- Holds three controls that staff reach through ports in a robot's right flank: a fuse block, a battery isolator and a key switch.
- Datum: the underside of an aluminium bracket is z 0; x is measured from the robot's centre plane, y forward, mm.
- Bracket: x 116 to 141, with M4 threads in its underside at x 130, y ±25.
- Ports: 60 mm round, centred at x 223, z 38, y 67, 0 and −67, in a flank that leans inward by 3° as it rises. A rubber sleeve in each port reaches 30 mm in, square to the flank, and must end flat on this part.
- Fuse block, front port: neck 29 mm square, screws 21 mm to each side, M3. The other two controls have 22 mm necks.
- A drain hose, 10 mm thick, comes down at (160, −88), and thick leads pass at the other end.
- Hand force 50 N. 200 a year.

The sleeves seal only if they meet a face parallel to the flank, so the panel is an angle whose upright leans 3° and stands 30 mm behind the cover. One bend in 3 mm 5052 aluminium does it, and this alloy bends without cracking.

The upright is 200 mm long, so each 60 mm sleeve lands on metal with about 3 mm to spare. It has a 29.5 mm square opening with two screw holes, and two 22.5 mm round holes.

The flat wing goes under the bracket and takes two M4 screws from below. Beyond y ±67 it is cut away out to x 174, which lets the hose and the leads pass. The tongue left is 134 mm wide. A 50 N push at port height gives about 2 N m, or 10 MPa, which is little for this alloy. With 53 mm of the wing free beyond the bracket, the panel gives by about 0.2 mm at the middle port and roughly twice that at the outer two, so it does not feel loose under the hand. It is powder coated, since it shows through the ports.

The model, in CadQuery:

```python
"""Switch panel. Hangs under the right guide bracket, and leans like the shell. z = 0 is the bracket's underside."""

import math
import cadquery as cq

HALF_W = 228  # the shell at its lower edge
BELT_Z = 116
DRAFT = 3
DRAIN_AT = (160, -88)
SERVICE_Y, SERVICE_Z, SERVICE_HOLE, SERVICE_DEPTH = 67, 218, 60, 30  # fuses, isolator and brake release, sunk in the right flank
PLATE = 6
WALL_X = 110
BRACKET_Z = 180
BRACKET_HALF_L = 98
WING_BOLT = (130, 25)
FUSE_BLOCK_BOLTS = 42
FUSE_NECK = (29, 6)
PANEL_T = 3
ISOLATOR_HOLE = 22.5
CLEAR = {3: 3.4, 4: 4.5, 5: 5.5, 6: 6.6, 8: 9, 12: 13.5}


def tan(degrees):
    return math.tan(math.radians(degrees))


BRACKET_FACE = WALL_X + PLATE
LEAN_COS, LEAN_SIN = math.cos(math.radians(DRAFT)), math.sin(math.radians(DRAFT))

# the leaning face, sunk square to the shell's flank
seat_x = HALF_W - (SERVICE_Z - BELT_Z) * tan(DRAFT) - SERVICE_DEPTH * LEAN_COS
seat_z = SERVICE_Z - SERVICE_DEPTH * LEAN_SIN - BRACKET_Z
seat = cq.Workplane(cq.Plane(origin=(seat_x, 0, seat_z), xDir=(0, 1, 0), normal=(1, 0, tan(DRAFT))))


def face_x(z):
    """The outside of the leaning face at a height."""
    return seat_x + (seat_z - z) * tan(DRAFT)


top = SERVICE_Z + SERVICE_HOLE / 2 + 3 - BRACKET_Z
outer = (face_x(-PANEL_T), -PANEL_T)
inner = (face_x(0) - PANEL_T / LEAN_COS, 0)

panel = (
    cq.Workplane("XZ")
    .polyline([
        (BRACKET_FACE + 1, -PANEL_T),
        outer,
        (face_x(top), top),
        (face_x(top) - PANEL_T * LEAN_COS, top - PANEL_T * LEAN_SIN),
        inner,
        (BRACKET_FACE + 1, 0),
    ])
    .close()
    .extrude(SERVICE_Y + SERVICE_HOLE / 2 + 3, both=True)
)
# the bend
panel = panel.edges(cq.selectors.NearestToPointSelector((outer[0], 0, outer[1]))).fillet(2 * PANEL_T)
panel = panel.edges(cq.selectors.NearestToPointSelector((inner[0], 0, inner[1]))).fillet(PANEL_T)

# ways for the leads and the drain hose
ways = (
    cq.Workplane("XY")
    .pushPoints([(DRAIN_AT[0] + 14 - 40, s * BRACKET_HALF_L) for s in (1, -1)])
    .box(80, 2 * (BRACKET_HALF_L - SERVICE_Y), 4 * PANEL_T)
)
panel = panel.cut(ways)

result = (
    panel
    # fuse block
    .copyWorkplane(seat)
    .pushPoints([(SERVICE_Y, 0)])
    .rect(FUSE_NECK[0] + 0.5, FUSE_NECK[0] + 0.5)
    .cutBlind(-PANEL_T)
    .copyWorkplane(seat)
    .pushPoints([(SERVICE_Y + s * FUSE_BLOCK_BOLTS / 2, 0) for s in (1, -1)])
    .circle(CLEAR[3] / 2)
    .cutBlind(-PANEL_T)
    # wing screws
    .copyWorkplane(cq.Workplane("XY"))
    .pushPoints([(WING_BOLT[0], s * WING_BOLT[1]) for s in (1, -1)])
    .circle(CLEAR[4] / 2)
    .cutBlind(-PANEL_T)
    # isolator and brake release
    .copyWorkplane(seat)
    .pushPoints([(0, 0), (-SERVICE_Y, 0)])
    .circle(ISOLATOR_HOLE / 2)
    .cutBlind(-PANEL_T)
)
```
